On the last joint of a cleaning robot's arm, a cloth sleeve ends and three lines come out of it toward the tool. This part closes the sleeve's end, guides the lines and keeps spray out of the joint.

Datum: the housing's front face, positive toward the tool. A fixed reducer flange, 84 mm across, reaches from 0 to 7 mm, with screw heads up to 10 mm high inside a 79.5 mm circle. In front of it the tool flange turns ±175°. Its smooth skirt is 82 mm across, from 12.5 to 23 mm. A lip seal, 82 x 90 x 4 mm, is to run on that skirt.

The sleeve has an elastic cuff, 5 mm wide, for a 120 mm diameter. The lines must slide freely: a water hose and a tool cable of 6 mm each, and a 3 mm camera cable. They lie 54 mm from the axis at -10°, 10° and 27° from the ring's own zero, which lies 60° round from the housing's side port, anticlockwise as seen from the tool. Cleaning spray hits this spot directly. Sixty a year.

One printed PA12 ring does all three jobs, and at sixty a year it needs no tool. It is dyed black.

The ring slips over the reducer's flange with an 84.3 mm bore and is glued there, so the housing needs no extra holes. It starts 1 mm in front of the housing. A brim of 120 mm, 6 mm thick, takes the 5 mm cuff. Three eyes go through the brim, 6.4, 6.4 and 3.4 mm wide, so each line has 0.4 mm to slide. The larger ones leave 2.8 mm of wall to the brim's edge and 8.6 mm to the bore, and their lines pass the shroud's outside with 2.8 mm to spare.

From the brim a shroud, 96 mm across, reaches forward to 20 mm and covers the reducer's screws. Its mouth is bored to 90 mm, 5 mm deep, for the lip seal, with 3 mm of wall round it. The seal therefore sits over the turning skirt, 4 mm short of the skirt's front edge.

The part in build123d (millimetres):

```python
"""Wrist hose guide. It shuts the sleeve's end. Its shroud covers the last reducer's screws and seal track, and holds a lip seal that runs on the tool flange's skirt.
z = 0 is the middle of the brim, 4 mm in front of the housing's front face, and z looks toward the tool."""

import math
from types import SimpleNamespace
from build123d import *

PILLAR = 5
EASE = 0.4
LARGE = SimpleNamespace(
    name="large", rear="large", flange_d=115, flange_t=9, flange_pcd=102, thread=4, body=90, depth=27.5, out_z=21, in_z=-33.5, bore=29, shaft=35, out_d=76, out_pcd=57, out_turn=0, in_d=42, in_pcd=35.5, in_thread=3,
    ring_d=116, ring_l=16, taper=6, waist=104, rear_d=116, length=113, rear_bore=96, neck=83, ledge=-58, plate_pcd=90, cap_pcd=106, cap_end=-131, cap_edge=8,
    port_z=-58, port_d=100, port_face=68, port_bore=88, port_depth=14, port_core=76, port_thread=5, port_pin=(3, 8), slot=(-58, -90, 18, 43.5),
    stator=85, stack=13, stack_z=-50, windings=5.5, air_gap=63, rotor_bore=51, coils=18, magnets=20, seat_z=-54.5, bearing=(25, 37, 7), inner_ring=28.8, wave=(36.6, 32, 0.4), collar=28.5, spindle_bore=20,
    plate_flange=5, plate_t=11.5, brake_d=70, brake_t=14, brake_pcd=62, hollow=(18, 16, 15, 13), tail_bearing=24, skirt=112, seal=102, pocket=72, web=7, lift=3, out_pin=(4, 10), tube=90,
    board_d=92, board_bore=18, board_pcd=82, notch=(35.5, 28), flange_screw=16, out_screw=12, rotor_screw=25, brake_screw=35, port_screw=12)
SMALL = SimpleNamespace(
    name="small", rear="small", flange_d=84, flange_t=7, flange_pcd=74, thread=3, body=64, depth=28.5, out_z=20, in_z=-35.5, bore=19, shaft=24, out_d=54, out_pcd=40, out_turn=0, in_d=32, in_pcd=25.5, in_thread=3,
    ring_d=86, ring_l=13, taper=4, waist=78, rear_d=86, length=107, rear_bore=70, neck=58, ledge=-56, plate_pcd=64, cap_pcd=79, cap_end=-128, cap_edge=6,
    port_z=-45, port_d=70, port_face=53, port_bore=60, port_depth=12, port_core=50, port_thread=4, port_pin=(2, 6), slot=(-50, -69, 13, 30.5),
    stator=60, stack=10, stack_z=-49, windings=4.5, air_gap=44, rotor_bore=33, coils=18, magnets=20, seat_z=-51.5, bearing=(17, 26, 5), inner_ring=19.9, wave=(25.6, 21.4, 0.3), collar=19, spindle_bore=13,
    plate_flange=4, plate_t=9.5, brake_d=56, brake_t=12, brake_pcd=48, hollow=(12, 11, 10, 8), tail_bearing=19, skirt=82, seal=74, pocket=47, web=6, lift=3, out_pin=(3, 8), tube=70,
    board_d=66, board_bore=12, board_pcd=56, notch=(27.5, 18), flange_screw=12, out_screw=10, rotor_screw=20, brake_screw=30, port_screw=10)
SHOULDER = SimpleNamespace(**vars(LARGE) | dict(
    name="shoulder", flange_d=147, flange_t=11, flange_pcd=132, thread=5, body=115, depth=32.5, out_z=25, in_z=-39.5, bore=36, shaft=44, out_d=97, out_pcd=72, out_turn=15, in_d=54, in_pcd=45, in_thread=4,
    ring_d=148, ring_l=14, taper=38, waist=108, length=125, ledge=-70, cap_end=-143, port_z=-60, port_face=84, slot=(-70, -97, 18, 43.5),
    stator=100, stack=15, stack_z=-56.5, windings=6, air_gap=75, rotor_bore=62, coils=24, magnets=28, seat_z=-60.5, skirt=144, seal=130, pocket=56, web=9, lift=5, flange_screw=20, out_screw=16))
for j in (LARGE, SMALL, SHOULDER):
    j.shoulder = j.out_z + j.lift  # the next housing seats here on the output hub
    j.seal_z = j.out_z - 7.5
    j.bearing_z = j.ledge - 1 - j.bearing[2]
    j.brake_z = j.ledge - j.plate_t
    j.reader_z = j.brake_z - j.brake_t
    j.tail_z = j.reader_z - 16  # the end of the hollow shaft and of its bearing
    j.carrier_z = j.tail_z - 1
    j.board_z = j.carrier_z - PILLAR
    j.journal, j.brake_seat, j.brake_flats, j.ring_seat = j.bearing[0] + 0.012, j.bearing[0] - 0.2, j.bearing[0] - 1.2, j.bearing[0] - 1.5
    j.port = Plane((j.port_face, 0, j.port_z), x_dir=(0, 0, 1), z_dir=(-1, 0, 0)).location  # on the port's face, looking in
GUIDE_RIM = 12
LINES, SHROUD_D, SHROUD_SEAL, SHROUD_TOP = (6, 6, 3), 96, 90, 20  # water hose, tool cable, camera cable; the shroud over the last reducer, in that joint's frame
CUT = Mode.SUBTRACT
DOWN = (Align.CENTER, Align.CENTER, Align.MAX)


def outline(points, plane=Plane.XY):
    """A face through points (u, v) or (u, v, corner radius)."""
    with BuildSketch() as sketch:
        with BuildLine():
            Polyline(*[p[:2] for p in points], close=True)
        make_face()
        for u, v, *r in points:
            if r and r[0]:
                fillet(sketch.vertices().sort_by_distance((u, v, 0))[0], r[0])
    return plane * sketch.sketch.face()


def eased(profile, size=EASE):
    """A turned profile (diameter, z), with its square outer corners broken."""
    points = [Vector(d / 2, z) for d, z in profile]
    turn = math.copysign(1, sum(a.X * b.Y - b.X * a.Y for a, b in zip(points, points[1:] + points[:1])))
    out = []
    for a, b, c in zip(points[-1:] + points, points, points[1:] + points[:1]):
        u, v = (b - a).normalized(), (c - b).normalized()
        square = u.cross(v).Z * turn > 0.99 and b.X > 0 and min((b - a).length, (c - b).length) > 2.2 * size
        out += [b - u * size, b + v * size] if square else [b]
    return [(round(2 * p.X, 3), round(p.Y, 3)) for p in out]


def spin(profile, mode=Mode.ADD):
    revolve(outline([(d / 2, z) for d, z in profile], Plane.XZ), Axis.Z, mode=mode)


def drill(places, d, depth):
    """Holes that go down each place's z axis."""
    with Locations(*places):
        with Locations((0, 0, 1)):
            Cylinder(d / 2, depth + 1, align=DOWN, mode=CUT)


def guide_eyes(bore):
    """Where the water hose, the tool cable and the camera cable slide through a hose guide."""
    return [Rot(0, 0, a) * Pos(bore / 2 + GUIDE_RIM / 2, 0, 0) for a in (-10, 10, 27)]


WRIST_CUFF_Z = SMALL.flange_t / 2 + 0.5

bore, rim, half, top = SMALL.flange_d + 0.3, SHROUD_D + 2 * GUIDE_RIM, WRIST_CUFF_Z - 1, SHROUD_TOP - WRIST_CUFF_Z
with BuildPart() as guide:
    spin(eased([(bore, -half), (rim, -half), (rim, half), (SHROUD_D, half), (SHROUD_D, top), (SHROUD_SEAL, top), (SHROUD_SEAL, top - 5), (bore, top - 5)]))
    for eye, d in zip(guide_eyes(SHROUD_D), LINES):
        drill([eye * Pos(0, 0, half)], d + 0.4, 2 * half)

result = guide.part
```
